- Datum: where the left front kingpin crosses the axle line; x outboard, y rearward, z up, in mm.
- The part joins the suspension to the steering knuckle, which turns 24 degrees one way and 29 the other.
- Kingpin: its top leans back 4 degrees. The knuckle's end faces lie 11.5 from the datum along it. On each stands a bush: flange 6.5 x 0.5, body 4.47 diameter, 4 long overall.
- The knuckle's 15 mm barrel ends at x -4.
- Wishbone: fork 12.4 wide, with a 2.97 pin along y at x -7, z -13.5.
- Upper link: its bush stands forward from y -3.5 at x -8, z 17.5, under a 3 mm thread-forming screw.
- A 3.6 mm drive shaft passes along x. Its outer joint, 10 across, is put in through this part.
- Load: 150 N rearward at the axle when the wheel meets a kerb. Indoor dust. 80 a year.

The knuckle has to swing inside this part while a drive shaft runs through it. That makes a C with a ring in its back. It is milled from aluminium 7075-T6, with the pivot holes reamed.

The eyes are 3.2 mm thick on a 4.5 mm hole, which leaves 0.15 mm at each face of the bush and 0.03 on its diameter. The C's back starts at x -10. At 29 degrees the knuckle's barrel reaches about x -7, so it clears.

Each eye takes half the kerb load: 75 N x 10 mm on an arm of 3.2 x 8 mm gives 22 MPa, less than a twentieth of the aluminium's yield.

The C's back rules out nylon. The upper link holds only along x, so the upper eye's 75 N goes down the back to the wishbone's lug. Just below the ring the back is 3.5 x 8 mm: 75 N x 21.5 mm bends it to 43 MPa and 75 N x 11.75 mm twists it to 35 MPa, together about 65 MPa where printed PA12 bears some 45. The ring's 2.4 mm walls are worse off, at roughly 200 MPa. Aluminium 7075-T6 yields near 500 MPa, two and a half times that, and brings the part to 4.8 g. The cutter may leave a 1 mm radius in the corners beside the lug and the ear, where it touches nothing.

A thread-forming screw is no match for this aluminium, so the upper ear has an M3 thread. I ask the upper link's designer for an M3 x 10 button-head machine screw there, with a dry locking patch, in place of the thread-forming one: 4 mm of it pass the bush and 6 mm hold in the ear.

The lower lug is 12 mm long, nearly filling the fork, because its length holds the toe. The ring is 15.4 mm outside and 10.6 inside, which lets the shaft's joint through. The upper ear has a recessed seat at y -3.5 and an M3 thread right through, drawn as its 2.5 mm drilling.

The part in OpenSCAD (millimetres):

```openscad
/*
Caster block. The left one, milled from aluminium 7075-T6.
*/

$fn = 96;
eps = 0.01;

TYRE_D = 65;
AXLE_Z = TYRE_D / 2;
M3_DRILL = 2.5;  // for the M3 thread that is cut through the upper ear
BUSH_L = 4;
BUSH_FLANGE = [6.5, 0.5];
EYE_T = 3.2;
EYE_HOLE = 4.5;
EYE_MIDDLE = (BUSH_FLANGE[1] + BUSH_L) / 2;  // from the face that the bush stands on
KINGPIN_X = 70;
KINGPIN_HALF = 11.5;
CASTER = 4;  // the kingpins lean back so far, for 2.3 mm of trail
ARM_OUT = [63, 19];
LINK_OUT = [62, 50];
BOSS_D = 6.6;
HUB_HALF = 4;
HUB_LUG = 6;
HINGE_D = 3;
SIDES = [-1, 1];

function unit(v) = v / norm(v);
function xy(c) = [c[0], c[1]];

// The points of corner b, between its neighbours a and c, rounded by r
function arc(a, b, c, r) =
    let (
        u = unit(a - b),
        v = unit(c - b),
        half = acos(u * v) / 2,
        centre = b + unit(u + v) * r / sin(half),
        first = b + u * r / tan(half) - centre,
        start = atan2(first[1], first[0]),
        turn = -sign(cross(u, v)) * (180 - 2 * half),
        n = ceil($fn * abs(turn) / 360)
    )
    [for (i = [0:n]) centre + r * [cos(start + turn * i / n), sin(start + turn * i / n)]];

// A face through corners [u, v] or [u, v, radius].
module outline(corners) {
    n = len(corners);
    polygon([
        for (i = [0:n - 1])
            let (b = corners[i])
            each len(b) > 2
                ? arc(xy(corners[(i + n - 1) % n]), xy(b), xy(corners[(i + 1) % n]), b[2])
                : [b]
    ]);
}

// A cylinder along y, centred on y.
module cross_rod(d, length, pivot, y = 0) {
    translate([pivot[0], y, pivot[1]])
        rotate([90, 0, 0])
            cylinder(d = d, h = length, center = true);
}

// A cylinder along the axle, from x = start to x = end.
module axle_rod(d, start, end) {
    translate([start, 0, 0])
        rotate([0, 90, 0])
            cylinder(d = d, h = end - start);
}

HUB_LOW = [ARM_OUT[0] - KINGPIN_X, ARM_OUT[1] - AXLE_Z];
HUB_HIGH = [LINK_OUT[0] - KINGPIN_X, LINK_OUT[1] - AXLE_Z];

// The long lug for the wishbone's pin, which holds the toe, and the ear for the upper link.
module hub_bosses() {
    cross_rod(BOSS_D, 2 * HUB_LUG, HUB_LOW);
    cross_rod(BOSS_D, 2 * HUB_HALF, HUB_HIGH);
}

module hub_holes() {
    cross_rod(HINGE_D, 2 * (HUB_LUG + eps), HUB_LOW);
    cross_rod(M3_DRILL, 2 * (HUB_HALF + eps), HUB_HIGH);
    seat = HUB_HALF - BUSH_FLANGE[1];
    for (side = SIDES)  // seats for the bush's flange
        cross_rod(BUSH_FLANGE[0] + 0.5, HUB_LUG - seat, HUB_HIGH, side * (seat + HUB_LUG) / 2);
}

low = KINGPIN_HALF + EYE_MIDDLE - EYE_T / 2;
high = KINGPIN_HALF + EYE_MIDDLE + EYE_T / 2;

difference() {
    union() {
        rotate([-CASTER, 0, 0])
            union() {
                rotate([90, 0, 0])
                    linear_extrude(height = 2 * HUB_HALF, center = true)
                        outline([
                            [0, -high], [-11, -high], [-13.5, -low, 3], [-13.5, high, 3], [0, high],
                            [0, low], [-10, low, 3], [-10, -low, 3], [0, -low]
                        ]);
                for (z = [-high, low])
                    translate([0, 0, z])
                        cylinder(d = 8.8, h = high - low);
            }
        axle_rod(15.4, -13.5, -10);
        hub_bosses();
    }
    hub_holes();
    axle_rod(10.6, -15, -9);
    rotate([-CASTER, 0, 0])
        cylinder(d = EYE_HOLE, h = 2 * (high + eps), center = true);
}
```
